In a robot's forearm drive, this gear takes the motion of a 35-tooth pinion, module 1.25, at 61.25 mm centres, and passes it to the input shaft of a 30 to 1 reducer. The shaft's end is 54 mm across, with six M4 threads on a 45 mm circle and a 36 mm hole, through which a fixed 31.75 mm cable tube runs. It turns at up to 2,250 rpm in both directions with peaks of about 5 N m, in grease that should last for years; from the shaft's end there are 20 mm to the wall behind and 7 mm to the reducer's case in front, and 300 are needed a year.

The centre distance settles the teeth: 2 × 61.25 / 1.25 − 35 = 63, a step of 1.8 to 1. At the 39.4 mm pitch radius, 5 N m is only 127 N, so wear over years of reversing matters more than strength. The gear is turned from 16MnCr5 bar, hobbed and case-hardened.

Grinding the flanks would cost more than this stage deserves, since the reducer divides its play by 30. Instead the teeth are hobbed 0.06 mm thin, which leaves room for them to grow and warp in the quench. Only the pilot is ground, as it centres the gear on the shaft.

That pilot is a 54 mm recess, 3 mm deep. The gear is 14 mm wide, so it stands 11 mm behind the shaft's end, and the heads of six M4 screws add 4, within the 20 mm. The 36 mm bore continues the hollow shaft and clears the cable tube by 2.1 mm all round.

CAD program (CadQuery, mm):

```python
"""Roll gear. Its face toward the reducer lies on z = 0, and z points to the wall behind; the shaft's end seats at z = 3."""

import math
import cadquery as cq

LEAD_IN = 0.5
CLEARANCE = {3: 3.4, 4: 4.5, 5: 5.5, 6: 6.6, 8: 9, 10: 11, 16: 18}
# strain wave reducer size 32, hollow, with crossed roller bearing, 54 N m
ROLL_BORE, ROLL_IN_D, ROLL_IN_PCD, ROLL_IN_BOLT = 36, 54, 45, 4
PILOT_DEPTH = 3
SPUR_MODULE, SPUR_WHEEL, SPUR_FACE, SPUR_BACKLASH = 1.25, 63, 14, 0.06


def bored(d, depth, lead=LEAD_IN):
    """A flat-bottomed bore with a lead-in chamfer."""
    return (
        cq.Workplane("XZ")
        .polyline([(0, depth), (d / 2, depth), (d / 2, lead), (d / 2 + lead, 0), (0, 0)])
        .close()
        .revolve(360, (0, 0), (0, 1))
    )


def gear_outline(module, teeth, backlash):
    """Involute teeth, 20 degrees, the first on +x."""
    pitch = module * teeth / 2
    base, tip, root = pitch * math.cos(math.radians(20)), pitch + module, pitch - 1.25 * module
    form = max(base, pitch - 0.85 * module)

    def involute(radius):
        pressure = math.acos(base / radius)
        return math.tan(pressure) - pressure

    def spot(radius, turn):
        return radius * math.cos(turn), radius * math.sin(turn)

    def flank(radius, turn, side):
        return spot(radius, turn + side * ((math.pi * module - 2 * backlash) / (4 * pitch) + involute(pitch) - involute(radius)))

    step = 2 * math.pi / teeth
    profile = cq.Workplane("XY").moveTo(*flank(form, 0, -1))
    for turn in (k * step for k in range(teeth)):
        profile = (
            profile
            .threePointArc(flank(pitch, turn, -1), flank(tip, turn, -1))
            .threePointArc(spot(tip, turn), flank(tip, turn, 1))
            .threePointArc(flank(pitch, turn, 1), flank(form, turn, 1))
            .threePointArc(spot(root, turn + step / 2), flank(form, turn + step, -1))
        )
    return profile.close()


gear = (
    gear_outline(SPUR_MODULE, SPUR_WHEEL, SPUR_BACKLASH)
    .extrude(SPUR_FACE)
    .cut(cq.Workplane("XY").circle(ROLL_BORE / 2).extrude(SPUR_FACE))
    .cut(bored(ROLL_IN_D, PILOT_DEPTH))
    .cut(
        cq.Workplane("XY")
        .polarArray(ROLL_IN_PCD / 2, 0, 360, 6)
        .circle(CLEARANCE[ROLL_IN_BOLT] / 2)
        .extrude(SPUR_FACE)
    )
)

result = gear
```
